Part wanted: the gripping face of a small robot jaw, two to a gripper, 40,000 a year.

- It is glued to a polycarbonate face, 22.4 × 16.4 mm overall, whose two short ends are rounded by 0.9 mm. It must not reach past that outline.
- The bare faces stand 53 mm apart at their tips when the jaws are open, and objects up to 45 mm must pass. The jaws close until the pads meet, so thickness is otherwise free.
- It holds objects of 130 g, of wood, plastic or card, with about 5 N from each side.
- It should even out small errors in how flat the jaws meet. Each face leans in by 1.1° towards its tip, since the play in the jaws' pivots splays them so far when they clamp.
- Used indoors by children, who will pick at its edges.

Grip comes from friction here. Two faces at 5 N each hold 2 × 5 × 0.5 = 5 N if rubber gives 0.5, against a weight of 1.3 N. Rubber also yields, but not far: at 3 N/mm², 5 N closes a wedge of at most 2 × 3 × 5 / (3 × 20.2 × 16) = 0.03 mm between two pads of 1.5 mm, and less since the glue keeps them from spreading. So they even out a few hundredths of a millimetre at best, and the rest is left to the jaws' lean and play. With a larger error the pads touch over part of their length, which still holds the weight: rubber's coefficient of friction falls as the pressure rises, but 1.3 / (2 × 5) = 0.13 is enough.

A flat piece needs no mould, so I die-cut it from sheet. I choose 1.5 mm: thick enough to give a little, thin enough that the pad doesn't roll sideways under load. Two pads take 3 mm of the 53 mm gap and leave 50 mm for the object.

The pad is 20.2 × 16 mm. That keeps it 0.2 mm inside the face's long sides, and 0.2 mm inside the 20.6 mm flat at both ends. A pad of 22 mm would also stay within the outline, but over the rounded ends its last 0.7 mm would have no flat support and stand up to 0.9 − √(0.9² − 0.7²) = 0.33 mm off the face, where a child's nail can get under it. Peeling at the ends is still to be tested. The corners are rounded by 0.8 mm, because sharp ones peel first.

CAD program (build123d, mm):

```python
"""Pad."""

import math
from build123d import *

FINGER_Z = 8.2
FINGER_L = 35.6
PAD_FROM = 13.2
PAD_T = 1.5
FACE_ROUND = 0.9  # radius of the face's two short ends
ADD = Mode.ADD


def oblong(x0, x1, y0, y1, radius=0):
    with BuildSketch() as sketch:
        with Locations(((x0 + x1) / 2, (y0 + y1) / 2)):
            RectangleRounded(abs(x1 - x0), abs(y1 - y0), radius) if radius else Rectangle(abs(x1 - x0), abs(y1 - y0))
    return sketch.sketch


def straight(sketch, start, end, mode=ADD):
    extrude(Pos(0, 0, start) * sketch, amount=abs(end - start), dir=(0, 0, math.copysign(1, end - start)), mode=mode)


# The pad ends on the flat between the rounded ends
PAD_L, PAD_W, PAD_CORNER = FINGER_L - PAD_FROM - 2 * FACE_ROUND - 0.4, 2 * FINGER_Z - 0.4, 0.8

with BuildPart() as pad:
    straight(oblong(-PAD_L / 2, PAD_L / 2, -PAD_W / 2, PAD_W / 2, PAD_CORNER), 0, PAD_T)

result = pad.part
```
